Fibre joints in a splice tray are protected by sleeves 2.5 mm in diameter and 40 mm long. This part grips twelve of them, and taking one out must not loosen those left in place.

Datum: centre of its underside, on the tray's flat floor; x runs along the sleeves.

- Room: 50 x 32 mm, 8 mm high.
- Two fixed clips stand at y 0, with stems at x 16.1 to 17.3 and -19.1 to -17.9. Each is 1.5 mm wide, above shoulders 4.8 mm wide and 0.8 mm high. Their heads reach 0.9 mm toward -x, with undersides at z 1.1.
- The part drops over the clips and slides 0.9 mm toward +x. A sprung pawl, 0.6 mm high and 1.8 mm wide, then rises at x 18.3 to 19.2 and must lock it.
- Sleeves go in and out by hand, from -20 to +70 °C.
- Quantity: 100,000 a year.

Twelve lanes at 4.5 mm would need 55.8 mm, so the sleeves lie two high in six lanes, 28.8 mm wide overall. Impact-copolymer polypropylene suits the fingers, which bend each time a sleeve passes. Plain homopolymer does not: it turns brittle near 0 °C, and sleeves are handled down to -20 °C.

Tall fingers squeeze the upper sleeve by 0.22 mm against one side of the lane. Short ones press the lower sleeve by 0.16 mm against the other side. The tall stems are set back 0.4 mm to clear the lower sleeve, so each level is gripped on its own. Windows in the floor let mould steel form the undersides of the barbs, without side slides.

The 1 mm floor slips under the clip heads. Two eyes, 3.5 x 5 mm, give the clips room to enter and slide. They fit the shoulders with 0.1 mm on each side, and the pawl locks in one of them. Only 1.65 mm of floor remains beyond each eye, and on its inner side two strips just 0.55 mm wide part it from the tall fingers' windows. Those strips, then the bars, are the weak spots, so the holder should be held down while a sleeve is levered out.

The part in CadQuery (millimetres):

```python
"""Splice holder."""

from math import radians, tan
import cadquery as cq

RIB_DRAFT = 0.5
SHUT_OFF, WINDOW_MARGIN = 3, 0.5  # windows are wider than their fingers, for the draft of the cores
HOLDER_L = 42
HOLDER_FLOOR = 1
HOLDER_H = 6
LANES, LANE_PITCH, DIVIDER = 6, 4.5, 1.8
HOLDER_W = LANES * LANE_PITCH + DIVIDER
DIVIDER_X, DIVIDER_L, DIVIDER_H, SLIT = 9, 3.5, 5.5, 1
TALL_X, TALL_FOOT = 13.3, 1.1  # presses the upper sleeve against the far divider by 0.2
RELIEF, RELIEF_H = 0.4, 4.2  # the tall finger's stem stands clear of the lower sleeve
SHORT_X, SHORT_FOOT = 4.3, 0.8  # its barb presses the lower sleeve down and against the far divider
EYE_X, EYE = 17.6, (3.5, 5)
HEAD, LEAD_IN, FINGER_WINDOW = 1.1, 0.55, 2
TALL = (3, 1.2, 0.3, 5.5)
SHORT = (3, 0.75, 0.45, 2.8)
SIDES = (1, -1)
LANE_EDGES = [(i - LANES / 2) * LANE_PITCH for i in range(LANES + 1)]
TALLS = [
    cq.Location((s * TALL_X, y + TALL_FOOT, 0), (0, 0, 1), 90) for s in SIDES for y in LANE_EDGES[:-1]
]
SHORTS = [
    cq.Location((s * SHORT_X, y - SHORT_FOOT, 0), (0, 0, 1), -90) for s in SIDES for y in LANE_EDGES[1:]
]
FINGERS = [(TALL, TALLS), (SHORT, SHORTS)]


def finger(width, thick, barb, neck):
    """An upright barbed finger, before its window undercuts the head."""
    nose = barb + neck * (tan(radians(SHUT_OFF)) + tan(radians(RIB_DRAFT)))
    return (
        cq.Workplane("XY")
        .center((nose - thick) / 2, 0)
        .rect(thick + nose, width)
        .extrude(neck + HEAD, taper=RIB_DRAFT)
        .faces(">Z")
        .edges(">X")
        .chamfer(LEAD_IN)
    )


def finger_window(width, thick, barb, neck):
    """The room under a finger's head, open through the floor."""
    return (
        cq.Workplane("XY")
        .center(FINGER_WINDOW / 2, 0)
        .rect(FINGER_WINDOW, width + 2 * WINDOW_MARGIN)
        .extrude(neck, taper=SHUT_OFF)
    )


def placed(shape, kinds):
    """One shape for each size, at each of that size's places."""
    return cq.Workplane("XY").newObject(
        [solid.moved(place) for size, places in kinds for solid in [shape(*size).val()] for place in places]
    )


def holder_windows():
    """The rooms under the barbs, and a lower one, set back, that relieves each tall finger's stem."""
    reliefs = ((*TALL[:3], RELIEF_H), [place * cq.Location((-RELIEF, 0, 0)) for place in TALLS])
    return placed(finger_window, [*FINGERS, reliefs])


holder = cq.Workplane("XY").box(HOLDER_L, HOLDER_W, HOLDER_FLOOR, centered=(True, True, False))

# Dividers
dividers = (
    cq.Workplane("XY", origin=(0, 0, HOLDER_FLOOR))
    .rarray(2 * DIVIDER_X, LANE_PITCH, 2, LANES - 1)
    .rect(DIVIDER_L, DIVIDER)
    .extrude(DIVIDER_H - HOLDER_FLOOR, taper=RIB_DRAFT)
)

# Side walls, slit where a finger stands in their line
wall_lines = (
    cq.Sketch()
    .push([(0, LANE_EDGES[0]), (0, LANE_EDGES[-1])])
    .rect(HOLDER_L, DIVIDER)
    .reset()
    .push([(s * TALL_X, LANE_EDGES[0]) for s in SIDES])
    .rect(TALL[0] + 2 * SLIT, DIVIDER, mode="s")
    .reset()
    .push([(s * SHORT_X, LANE_EDGES[-1]) for s in SIDES])
    .rect(SHORT[0] + 2 * SLIT, DIVIDER, mode="s")
    .reset()
)
walls = (
    cq.Workplane("XY", origin=(0, 0, HOLDER_FLOOR))
    .placeSketch(wall_lines)
    .extrude(HOLDER_H - HOLDER_FLOOR, taper=RIB_DRAFT)
)

holder = holder.union(dividers).union(walls).union(placed(finger, FINGERS)).cut(holder_windows())

# Eyes for the base's clips
eyes = cq.Workplane("XY").rarray(2 * EYE_X, 1, 2, 1).rect(*EYE).extrude(HOLDER_FLOOR)

result = holder.cut(eyes)
```
